- Moves as a whole to pitch a small aircraft: trailing edge 45° up, 20° down.
- Datum: the pivot axis, on the centre line.
- Bracket: a flat seat 9 mm above the axis. Four 8 mm posts, 11.7 mm high, stand 43 mm to each side, 12 mm behind and 20 mm ahead. A 2 mm plate clamps down on top.
- Spar: an 8 × 8 mm tube, 440 mm long, lies across the seat, centred 2 mm ahead.
- Tail tube: 32 mm across, its axis 17 mm below. From 23 mm ahead aft, its top is cut flat 7 mm below the datum. A 16 mm thick fin stands on this flat from 11 mm behind, its nose leaning 9° aft.
- Ahead, a fixed nose stub 64 mm wide starts at a radius of 28.5 mm.
- Area at least 0.09 m², span up to 850 mm.
- Lift: 30 N up or down.
- Wet grass, sun. 30 a year.

It should be light and stiff with a true outline, so it is routed from both sides of a rigid foam slab, then sealed and painted.

The posts set the thickness: 12 mm of foam on 11.7 mm posts lets the clamp bite by 0.3 mm. The span is 750 mm, and the chord tapers from 176 to 121 mm before the rounded tips.

A rear notch 40 mm wide lets the trailing edge swing down past the 32 mm tube with 4 mm each side. A front notch 66 mm wide clears the fixed stub. Between them a bridge 21 mm long joins the halves.

Foam alone would not carry bending across that bridge, so an 8.1 mm groove takes the spar from below and leaves 4 mm of foam above it, or 3.4 mm at the spar's ends. There the nose already curves, and the spar's front edge stands up to 0.6 mm proud of the underside; filler must fair it in once the spar is bonded. Outboard of the spar only about 0.4 N m is left.

The model, in CadQuery:

```python
"""Tailplane.

x runs to the right, y forward from the trailing edge and z up from mid-thickness; the pivot axis lies at y = 121, z = -15.
PIVOT_Y and TAIL_REAR_Y are stations along the aircraft; only their difference counts here.
"""

import cadquery as cq

GLUE = 0.1  # bond line, and the play of a bonded seat
TRAILING_EDGE = 1.4
TAIL_T = 12
TAIL_NOSE = 24
TAIL_TAPER = 55
TAIL_REAR_Y = -976
TAILPLANE = [(0, 176), (345, 121), (360, 116), (370, 106), (375, 90)]  # x, chord
TAIL_NOTCH_W = 40
TAIL_STUB_W = 64
TAIL_BRIDGE = (-6, 15)
TAIL_SPAR = (440, 8, 8)
TAIL_SPAR_Y = 123
PIVOT_Y = -855
TAIL_SCREW_X, TAIL_SCREW_Y, TAIL_POST_D = 43, (-12, 20), 8  # from the pivot


def oblong(z, x0, x1, y0, y1, radius, depth):
    """A block with rounded upright edges, reaching depth to either side of z."""
    return (
        cq.Workplane("XY", origin=((x0 + x1) / 2, (y0 + y1) / 2, z))
        .rect(x1 - x0, y1 - y0)
        .extrude(depth, both=True)
        .edges("|Z")
        .fillet(radius)
    )


def tail_section(x, chord, thick, nose, rear):
    """A symmetric section: elliptic nose, flat flanks, and the given corners at its rear."""
    flank, z = chord - nose, thick / 2
    return (
        cq.Workplane("YZ", origin=(x, 0, 0))
        .polyline([(flank, z), *rear, *[(y, -h) for y, h in reversed(rear)], (flank, -z)])
        .bezier([(flank, -z), (chord - 0.45 * nose, -z), (chord, -0.55 * z), (chord, 0)])
        .bezier([(chord, 0), (chord, 0.55 * z), (chord - 0.45 * nose, z), (flank, z)])
        .wire()
        .val()
    )


def tailplane_blank():
    sections = [tail_section(x, chord, TAIL_T, TAIL_NOSE, [(TAIL_TAPER, TAIL_T / 2), (0, TRAILING_EDGE / 2)]) for x, chord in TAILPLANE]
    panel = cq.Workplane(obj=cq.Solid.makeLoft(sections[:2], True))
    tip = cq.Workplane(obj=cq.Solid.makeLoft(sections[1:]))
    return panel.union(tip).mirror("YZ", union=True)


def tail_notches():
    """For the fin and for the fixed stub."""
    rear, front = (PIVOT_Y + y - TAIL_REAR_Y for y in TAIL_BRIDGE)
    return [
        oblong(0, -TAIL_NOTCH_W / 2, TAIL_NOTCH_W / 2, -12, rear, 6, TAIL_T),
        oblong(0, -TAIL_STUB_W / 2 - 1, TAIL_STUB_W / 2 + 1, front, TAILPLANE[0][1] + 12, 3.5, TAIL_T),
    ]


def tail_spar_slot():
    length, width = TAIL_SPAR[0] + 8, TAIL_SPAR[1] + GLUE
    return oblong(-TAIL_T / 2, -length / 2, length / 2, TAIL_SPAR_Y - width / 2, TAIL_SPAR_Y + width / 2, 3.5, TAIL_SPAR[2])


CLAMP_SCREWS = [(s * TAIL_SCREW_X, y) for s in (-1, 1) for y in TAIL_SCREW_Y]
TAIL_POSTS = [(x, PIVOT_Y + y - TAIL_REAR_Y) for x, y in CLAMP_SCREWS]

tailplane = tailplane_blank()
for notch in tail_notches():
    tailplane = tailplane.cut(notch)
tailplane = tailplane.cut(tail_spar_slot())
posts = cq.Workplane("XY").pushPoints(TAIL_POSTS).circle((TAIL_POST_D + GLUE) / 2).extrude(TAIL_T, both=True)
tailplane = tailplane.cut(posts)

result = tailplane
```
